- Carries a flap or aileron on the back of a small aircraft's wing. Fourteen per aircraft, 168 a year, all alike.
- Datum: the hinge line.
- Hinge: a steel wire, 2 mm in diameter, pushed in along the span through all the brackets in a row.
- Rear spar: plywood 3 mm thick, its front face 13.5 mm ahead of the hinge, with a slot 3.2 mm wide and 7.2 high centred on hinge height.
- Foam starts 2.5 mm ahead of that face.
- The slimmest surface has a nose radius of 5.3 mm round the hinge; the bracket must stay inside it.
- Worst load: about 50 N fore or aft when a servo stalls.
- Outdoors, from frost to hot sun.

A stalled servo pulls on the bracket, and glue alone in a 3 mm plywood edge is a poor thing to trust. So the bracket goes through the slot from the front and carries a foot, 17 mm wide and 2 thick, that bears on the spar's front face. A pull aft presses the foot home; a push forward puts only 50 / 97 = 0.5 MPa on its glue, which covers (17 − 3.2) × 7 = 97 mm² beside the slot.

From the foot a web 3 mm thick and 7 high runs back 13.5 mm to a rounded end of 3.5 mm radius, well inside the slimmest nose. Beside the bore (7 − 2.3) × 3 = 14 mm² remains, so 50 N gives 3.5 MPa, little for nylon.

The bore is 2.3 mm, free on the wire, and opens to 3.3 at both faces so that the wire finds its way in.

Sintered nylon suits 168 small pieces a year: they fill gaps in a powder bed and need no mould.

The part in build123d (millimetres):

```python
"""Hinge bracket."""

from functools import cache
from build123d import *

SLIDE = 0.3
RIB_T = 3
LUG_R = 3.5
LUG_REACH = 13.5
LUG_FOOT = (17, 2)
WIRE_D = 2
ADD = Mode.ADD
CUT = Mode.SUBTRACT
EX = Vector(1, 0, 0)


def block(xs, ys, zs, mode=ADD, r=0, along=Axis.Z, at=Location()):
    """A box between two x, two y and two z; r rounds its edges that run along an axis."""
    box = Solid.make_box(*(abs(b - a) for a, b in (xs, ys, zs)), Plane((min(xs), min(ys), min(zs))))
    add(at * (box.fillet(r, box.edges().filter_by(along)) if r else box), mode=mode)


def peg(d, a, b, mode=ADD, at=Location()):
    """A cylinder, or a hole, from one point to another."""
    a, b = Vector(a), Vector(b)
    add(at * Solid.make_cylinder(d / 2, (b - a).length, Plane(a, z_dir=b - a)), mode=mode)


def flat(points, plane=Plane.XY):
    return plane * Face(Wire.make_polygon(points))


def funnels(xs, d, deep, y=0):
    """The hinge wire's hole between two x, with a lead-in at each end."""
    (a, b), r = xs, (WIRE_D + SLIDE) / 2
    revolve(flat([(a, 0), (a, d / 2), (a + deep, r), (b - deep, r), (b, d / 2), (b, 0)], Plane((0, y, 0))), Axis((0, y, 0), EX), mode=CUT)


@cache
def make_hinge_bracket():
    """It goes through the rear spar from the front, and its foot bears there. The origin is on the hinge."""
    (width, thick), half = LUG_FOOT, RIB_T / 2
    with BuildPart() as bracket:
        block((-width / 2, width / 2), (-LUG_REACH - thick, -LUG_REACH), (-LUG_R, LUG_R))
        block((-half, half), (-LUG_REACH, 0), (-LUG_R, LUG_R))
        peg(2 * LUG_R, (-half, 0, 0), (half, 0, 0))
        funnels((-half, half), WIRE_D + 1.3, 0.5)
    return bracket.part


result = make_hinge_bracket()
```
